This ring joins the fixed carrier of an underwater wrist's roll joint to the forearm, and the forearm tube seals on it.

Take z = 0 at the carrier's flat back face, minus toward the elbow.
- Carrier: spigot 87.9 mm × 3 long; eight M3 screws on a 93.4 mm circle, standing 7.4 mm out.
- Behind: a spacer with a spigot 87.96 mm × 1.5. Its eight 4.5 mm holes on a 98 mm circle, midway between the M3 screws, lead to M4 threads in the forearm, 9.5 mm further back.
- Forearm tube: 131.1 mm bore, sealed by a 2 mm cord.
- An axial lip seal, 111 mm inside and 118.8 outside, sits in this part. It works at 2.5 mm height against a face turning at z = +0.7.

Loads: 120 N m about the axis, 65 N m bending. Water outside, dry air inside. Four a year.

Turned from 6061 and anodised, since its rim meets water. One 88 mm bore takes both spigots, so carrier and spacer share a centre.

The M3 screws stand out 7.4 mm. A thickness of 8.5 mm gives them thread over that whole length. At 120 N m each must hold 120 / (8 × 0.0467) = 321 N by friction.

The M4 screws come from the front, and their heads must not touch the carrier. Counterbores 7.5 mm wide and 4.5 deep sink the 4 mm heads and leave a 4 mm floor.

The lip seal needs 2.5 mm and the turning face stands 0.7 mm off, so its groove is 1.8 mm deep. The groove's outside is 118.6 mm, which grips the seal by 0.2 mm. On the rim, a groove 3 mm wide and 1.5 deep squeezes the 2 mm cord by up to a quarter.

CAD program (CadQuery, mm):

```python
"""Roll flange. The gold ring. Its groove takes the O-ring of the forearm tube, which is not fitted.

Here z runs along the roll axis from the wrist centre: the carrier's back face, the brief's z = 0, is at z = -162. Minus is toward the elbow in both.
"""

import cadquery as cq

CLEARANCE = {1.6: 1.8, 2: 2.4, 2.5: 2.9, 3: 3.4, 4: 4.5, 5: 5.5}  # ISO 273
FACE_SEAL_OUTSIDE = 118.6
FACE_GROOVE = 1.8
FACE_GROOVE_BORE = 110.2
CARRIER_BACK = -18
CARRIER_PILOT_D = 88
CARRIER_CIRCLE = 93.4
CARRIER_BOLTS = 8
CAGE_CIRCLE = 98
GOLD_D, GOLD_BACK, GOLD_GROOVE_D, GOLD_GROOVE = 131, -170.5, 128, (-167.8, -164.8)  # ISO 3601-2 gland for a 2 mm cord
ROLL_FACE = -144

GOLD_FRONT = ROLL_FACE + CARRIER_BACK


def annulus(bore, outside, z0, z1):
    return cq.Workplane("XY", origin=(0, 0, z0)).circle(outside / 2).circle(bore / 2).extrude(z1 - z0)


front = cq.Workplane("XY", origin=(0, 0, GOLD_FRONT))

flange = (
    annulus(CARRIER_PILOT_D, GOLD_D, GOLD_BACK, GOLD_FRONT)
    .edges("%CIRCLE")
    .chamfer(0.6)
    .cut(annulus(GOLD_GROOVE_D, GOLD_D + 2, *GOLD_GROOVE))
    .cut(annulus(FACE_GROOVE_BORE, FACE_SEAL_OUTSIDE, GOLD_FRONT - FACE_GROOVE, GOLD_FRONT))
)

# M4 clearance holes, counterbored from the front
flange = (
    flange.copyWorkplane(front)
    .polarArray(CAGE_CIRCLE / 2, 22.5, 360, 8)
    .cboreHole(CLEARANCE[4], 7.5, 4.5)
)

# M3 tapped through, the thread at its major diameter
flange = (
    flange.copyWorkplane(front)
    .polarArray(CARRIER_CIRCLE / 2, 0, 360, CARRIER_BOLTS)
    .hole(3)
)

result = flange
```
